A strut's lower eye turns and tilts on rubber. The rubber is bonded to a steel sleeve inside, and this piece is its outer skin.

- It sits in a steel ring with a 38 mm bore, 30 mm wide, and must not creep or turn there.
- The inner sleeve is 26 mm across where the rubber grips it, over a length of 33 mm.
- The rubber is 32 mm wide and 5.5 mm thick as cured. It shrinks on cooling and lasts only if it is then held squeezed by at least 10 %.
- The fork outside is 42 mm wide.
- Radial load: 9 kN standing, 25 kN in landings.
- Road salt.
- 20,000 a year.

The rubber has to be squeezed after it is bonded, so the shell must shrink on it. It starts with a 37 mm bore. Once the rubber is cured, a sizing die swages it to 35.5 mm. The rubber goes from 5.5 to 4.75 mm, a squeeze of 14 %.

The same step sizes the outside to 38.08 mm, 0.08 mm over the ring's bore, so the shell holds by its press fit alone. The finished wall is 1.3 mm, thin enough to swage evenly.

At 33 mm long, it covers the full width of the rubber with 0.5 mm to spare at each end, and it stays well inside the fork. Chamfers of 0.3 mm lead it into the ring.

S355 tube is ductile enough for the swaging. It is cut, turned and zinc plated.

The part in FreeCAD (millimetres):

```python
"""Eye shell. With a wider hole it is the blank before swaging."""

import math
import FreeCAD as App
import Part
from FreeCAD import Vector

EYE_BORE = 38
SHELL_D, SHELL_W = EYE_BORE + 0.08, 33
SHELL_BORE = 35.5

hole = SHELL_BORE
d = math.sqrt(SHELL_D ** 2 - SHELL_BORE ** 2 + hole ** 2)
length = SHELL_W
edge = 0.3

shell = Part.makeCylinder(d / 2, length).cut(Part.makeCylinder(hole / 2, length))
rims = [e for e in shell.Edges if isinstance(e.Curve, Part.Circle)]
result = shell.makeChamfer(edge, rims)

Part.show(result)
```
